- Steers a rebar tying robot: it rolls on one top bar of the mesh and keeps the robot on it.
- Bars are 8 to 12 mm and ribbed. Two 12 mm bars may lie side by side at a lap. Cross bars lie directly under the top bar.
- Datum: middle of the running surface, outward positive. The axle's seat is 15 mm in diameter from −28 to −8.5, with a 20 mm shoulder at −28, a 5 mm key, and a 30 mm washer with an M6 screw at the outer end.
- The running surface is 138 mm in diameter, to match the other wheels.
- A slot in the plate above leaves 48 mm of width.
- Load 340 N when two wheels carry all; torque up to 12 N m, where the wheel slips.
- Wet concrete dust; 100 a year.

Ribbed steel bars would chew a plastic groove that has to steer, so this wheel is S235, turned from a sawn blank and zinc plated. At 100 a year a casting pattern isn't needed.

The groove is 28 mm wide. It takes a lap of 24 mm, or a single 12 mm bar lying 8 mm off its place. The flanges are 8 mm deep, because deeper ones would strike the cross bars under an 8 mm top bar. Each is 6 mm thick, with a 2 mm chamfer to lead the bar in. Over the flanges the wheel is 40 mm wide, 4 mm clear of the slot on each side.

To save weight the outer side is hollowed to 126 mm, leaving a 6 mm rim under the tread and a 12 mm web. The washer and screw then sit inside the wheel, where no bar can catch them. A 36 mm hub reaches in to the axle's shoulder and gives the bore its 20 mm, 0.5 mm more than the seat, so that the washer clamps the wheel. The keyway is broached.

CAD program (OpenSCAD, mm):

```openscad
// Guide wheel. z = 0 is the middle of the groove, which takes a lap of two 12 mm bars, or one bar that lies 8 mm off its place.

$fn = 192;

LEAD = 0.4;  // lead-in of bores and spigots
TREAD_D = 138;
FLANGE_D = 154;
FLANGE_T = 6;
TRACK = 400;
GROOVE_W = 28;
RIM_BORE = 120;
WHEEL_SEAT = 15;
GUIDE_HUB_Y = 172;  // the guide wheel's bore runs between these
GUIDE_WEB_Y = 192;

// DIN 6885: width, depth in the hub
KEY_W = 5;
KEY_DEPTH = 2.3;

half = GROOVE_W / 2 + FLANGE_T;
hub = GUIDE_HUB_Y - TRACK / 2;
web = GUIDE_WEB_Y - TRACK / 2;

function toward(a, b, distance) = a + (b - a) / norm(b - a) * distance;

// The outline of a turned piece from [diameter, z] corners; a third number chamfers that corner.
module half_section(corners) {
    n = len(corners);
    points = [for (c = corners) [c[0] / 2, c[1]]];
    polygon([
        for (k = [0 : n - 1])
            for (p = len(corners[k]) > 2
                    ? [for (b = [points[(k + n - 1) % n], points[(k + 1) % n]]) toward(points[k], b, corners[k][2])]
                    : [points[k]])
                p
    ]);
}

module hub_keyway(bore) {
    translate([0, -KEY_W / 2, -100])
        cube([bore / 2 + KEY_DEPTH, KEY_W, 200]);
}

module wheel() {
    difference() {
        rotate_extrude()
            half_section([
                [WHEEL_SEAT, hub, LEAD],
                [36, hub, 1],
                [36, -half],
                [FLANGE_D, -half, 1],
                [FLANGE_D, -GROOVE_W / 2, 2],
                [TREAD_D, -GROOVE_W / 2],
                [TREAD_D, GROOVE_W / 2],
                [FLANGE_D, GROOVE_W / 2, 2],
                [FLANGE_D, half, 1],
                [RIM_BORE + 6, half, 1],
                [RIM_BORE + 6, web],
                [WHEEL_SEAT, web, LEAD]
            ]);
        hub_keyway(WHEEL_SEAT);
    }
}

wheel();
```
